A scoop's carriage slides 250 mm up and down a sloping plastic track. It needs a straight guide.

- The track holds the guide at both ends. Its outer end faces are 297.8 mm apart. The upper seat is a bore of 8.1 mm, 3 mm long; the lower is a bore of 7.94 mm that grips over 4 mm and then widens.
- Carriage: bore 8.1 mm, 37 mm long, running dry. At the bottom of its stroke it touches the lower seat.
- If the scoop jams, the carriage's upper edge presses across the guide with 250 N, 37 mm above the lower seat; a worse jam can double that. The free span is about 290 mm.
- The guide must not creep lengthwise.
- Steam, splashes and detergent; no lubrication.
- 30,000 a year.

The bores set 8 mm, and a jam tests it. 250 N at 37 mm from one support of a 290 mm span gives 250 × 37 × 253 / 290 = 8.1 N m. In an 8 mm bar that is about 160 MPa, under the 205 MPa or so at which annealed 316 yields. The worse jam doubles that to about 320 MPa, which would leave an annealed rod bent, and the bores allow no thicker one. So the rod is cut from cold-drawn 316 bar, ordered with a yield strength of at least 400 MPa, a quarter more than the worse jam asks. This grade also stands the damp and detergent without a coating that would wear off under the carriage.

The stock diameter is the running surface, so only the ends are machined. The rod is 305.8 mm long, 4 mm past the track at each end. There a groove 0.75 mm wide and 6 mm in diameter takes a standard E-clip against the track's outer face. Two clips hold it both ways, and the plastic's grip needn't.  Chamfers of 0.5 mm lead the rod into its seats, and both ends are alike, so it can't be fitted the wrong way round.

CAD program (build123d, mm):

```python
"""Guide rod. Pressed into the track's foot; an E-clip at each end holds it along the track."""

from build123d import *

WALL = 3
BUSH_SEAT = (12, 8)
SHAFT_D = 8  # cold-drawn 316 with a yield strength of at least 400 MPa
SHAFT_CHAMFER = 0.5
CLIP_GROOVE = (3.25, 4, 6)  # from, to, diameter: for an E-clip DIN 6799 6
STROKE = 250
CARRIAGE_END = 17
TRACK_HEAD = 20
TRACK_FOOT = -STROKE - CARRIAGE_END - 0.1
BUSH_FACE = TRACK_FOOT + 0.3 - BUSH_SEAT[1]
GUIDE_L = TRACK_HEAD + WALL - BUSH_FACE + 2 * CLIP_GROOVE[1]


def turned(profile):
    """A body of revolution about z through (radius, height) points."""
    with BuildPart() as body:
        with BuildSketch(Plane.XZ):
            Polygon(*profile, align=None)
        revolve(axis=Axis.Z)
    return body.part


def grooved_end():
    r, c, (z0, z1, groove) = SHAFT_D / 2, SHAFT_CHAMFER, CLIP_GROOVE
    return [(0, 0), (r - c, 0), (r, c), (r, z0), (groove / 2, z0), (groove / 2, z1), (r, z1)]


end = grooved_end()
with BuildPart() as rod:
    add(turned(end + [(r, GUIDE_L - z) for r, z in reversed(end)]))

result = rod.part
```
